Wanted: the link between an air cylinder's rod and the long screw on which a soldering head hangs.

- Datum is the rod's lower end face. The rod has an M6 thread, 12 deep, and a thin M6 nut, 3 high, locks the joint against it.
- The hanging screw is a 6 mm shoulder screw with a 9.5 mm M5 stud. Its shoulder must seat 21 mm below the datum.
- A spring of 10 mm outside diameter surrounds the screw and pushes up on the link with up to 6 N. It needs a full flat seat.
- The link travels in a channel 14 mm wide and mustn't touch it.
- Normal load is a 0.43 kg head; if the head catches on the way up, 247 N.
- It has to be held with a spanner while the screw is tightened. 300 a year.

The two threads differ and both are on the axis, so this is a small turned piece with an M6 stud above and an M5 thread below, in 303 stainless.

The body is 12 mm in diameter, which leaves 1 mm each side in the channel. It is 16 long. With a 2 mm thread relief and the 3 mm nut, that puts its lower face at the required 21 mm. The stud is 14 long, so 9 mm of it enters the rod.

The M5 thread is 11 deep for the 9.5 mm stud. Two flats, 11 across and 7 high, take a spanner and still leave the 10 mm spring its full seat.

The weakest section is the 4.6 mm relief: 247 N on 16.6 mm² is 15 MPa, so a caught head doesn't harm it.

The model, in CadQuery:

```python
"""Rod coupling, stud up. z = 0 is the body's lower face, where the screw's shoulder seats; the rod's lower end face is at z = 21."""

from math import radians, tan
import cadquery as cq

BOTH = (-1, 1)
PITCH = {3: 0.5, 4: 0.7, 5: 0.8, 6: 1, 8: 1.25}  # ISO metric coarse
LEAD_IN = 0.3  # chamfer of the body's lower edge; this part has no reamed bores

COUPLING_D = 12
COUPLING_L = 16
COUPLING_STUD = 14
COUPLING_AF = 11
COUPLING_FLATS = 7
STUD_NECK, STUD_RELIEF = 4.6, 2  # thread relief of the M6 studs
TAP_D, TAP_DEPTH = 5, 11


def turned(corners):
    """Revolves corners (radius, z) about z."""
    return cq.Workplane("XZ").polyline(corners).close().revolve(360, (0, 0, 0), (0, 1, 0))


r, top = COUPLING_D / 2, COUPLING_L + COUPLING_STUD
coupling = turned([
    (0, 0), (r - LEAD_IN, 0), (r, LEAD_IN), (r, COUPLING_L - 0.5), (r - 0.5, COUPLING_L),
    (STUD_NECK / 2, COUPLING_L), (STUD_NECK / 2, COUPLING_L + STUD_RELIEF),
    (3, COUPLING_L + STUD_RELIEF), (3, top - 0.7), (2.3, top), (0, top),
])

for i in BOTH:
    coupling = coupling.cut(
        cq.Workplane("XY")
        .box(2 * COUPLING_D, COUPLING_D, COUPLING_FLATS, centered=(True, True, False))
        .translate((0, i * (COUPLING_AF + COUPLING_D) / 2, 0))
    )

# A blind thread is drilled three pitches deeper than it is tapped.
drill_r = (TAP_D - PITCH[TAP_D]) / 2
drill_depth = TAP_DEPTH + 3 * PITCH[TAP_D]
coupling = coupling.cut(turned([
    (0, 0), (TAP_D / 2, 0), (TAP_D / 2, TAP_DEPTH), (drill_r, TAP_DEPTH),
    (drill_r, drill_depth), (0, drill_depth + drill_r / tan(radians(59))),
]))

result = coupling
```
